A teaching robot, 200 a year, reads flashing squares on a screen through light sensors carried by this see-through front wall. Taking the middle of its lower edge as datum, it stands between side walls 57.15 mm apart and 3.2 mm thick, each with a 13.1 x 3.6 mm slot centred 12.7 mm up, and under a lid at 25.4 mm with one such slot on the centreline. On its front sit two 5 mm photoresistors, centred 19 mm either side at 12.7 mm height with leads 3.4 mm apart on a level line, and a 14 mm long reed switch at 22.2 mm height with leads 20 mm apart; every lead already has a 1.1 mm insulated wire soldered on, which must be threaded through to the back.

The wall carries only light parts, so its shape follows from how it locks in and where the leads pass. It is laser-cut from clear 3.175 mm acrylic, 56.75 mm wide, which leaves 0.2 mm to each side wall.

A 12.7 mm tab at each end goes through the side walls and stands 3.2 mm proud. A third tab on the upper edge locates the lid. All tab corners have a 0.3 mm chamfer to lead them into their slots.

Six 1.3 mm holes take the leads: four at mid-height for the photoresistors and two near the top for the reed switch. That size passes the 1.1 mm wire and still holds the lead close to its place. Holes narrower than half the sheet's thickness come out tapered from a laser, so these are drilled afterwards in a jig. The upper pair keeps 2.5 mm of material to the edge.

CAD program (CadQuery, mm):

```python
"""Front grille, drawn lying flat: from the middle of the lower edge, x runs along the wall, y up it and z from its front face to the back."""

import cadquery as cq

INCH = 25.4
SHEET = INCH / 8
PLAY = 0.4  # of a tab in its slot: takes sheet up to 3.3 thick and 0.2 of cutting error
WALL_HEIGHT = INCH
BOX_WIDTH = 2.5 * INCH  # over the side plates
INNER_WIDTH = BOX_WIDTH - 2 * SHEET
TAB_WIDTH = INCH / 2
TAB_LENGTH = 2 * SHEET  # every tab stands one sheet proud
TAB_LEAD_IN = 0.3  # on the corners of each tab
SENSOR_Y, SENSOR_Z = 19, WALL_HEIGHT / 2
SENSOR_LEAD_SPAN = 3.4
REED_Z = WALL_HEIGHT - SHEET
REED_LEAD_SPAN = 20
SENSOR_HOLE = 1.3  # passes one lead with its wire soldered on
SENSOR_LEADS = [(side * SENSOR_Y + lead * SENSOR_LEAD_SPAN / 2, SENSOR_Z) for side in (-1, 1) for lead in (-1, 1)]
REED_LEADS = [(side * REED_LEAD_SPAN / 2, REED_Z) for side in (-1, 1)]


def tab_strip(width, height):
    """A strip whose ends stand out of a plate as tabs."""
    return (
        cq.Workplane("XY")
        .box(width, height, SHEET, centered=(True, True, False))
        .edges("|Z")
        .chamfer(TAB_LEAD_IN)
    )


def end_wall():
    """A wall with a tab at each end."""
    return (
        cq.Workplane("XY")
        .box(INNER_WIDTH - PLAY, WALL_HEIGHT, SHEET, centered=(True, False, False))
        .union(tab_strip(INNER_WIDTH + 2 * TAB_LENGTH, TAB_WIDTH).translate((0, WALL_HEIGHT / 2, 0)))
    )


plate = (
    end_wall()
    .union(tab_strip(TAB_WIDTH, 2 * TAB_LENGTH).translate((0, WALL_HEIGHT, 0)))
    .faces(">Z")
    .workplane(origin=(0, 0, SHEET))
    .pushPoints(SENSOR_LEADS + REED_LEADS)
    .hole(SENSOR_HOLE)
)

result = plate
```
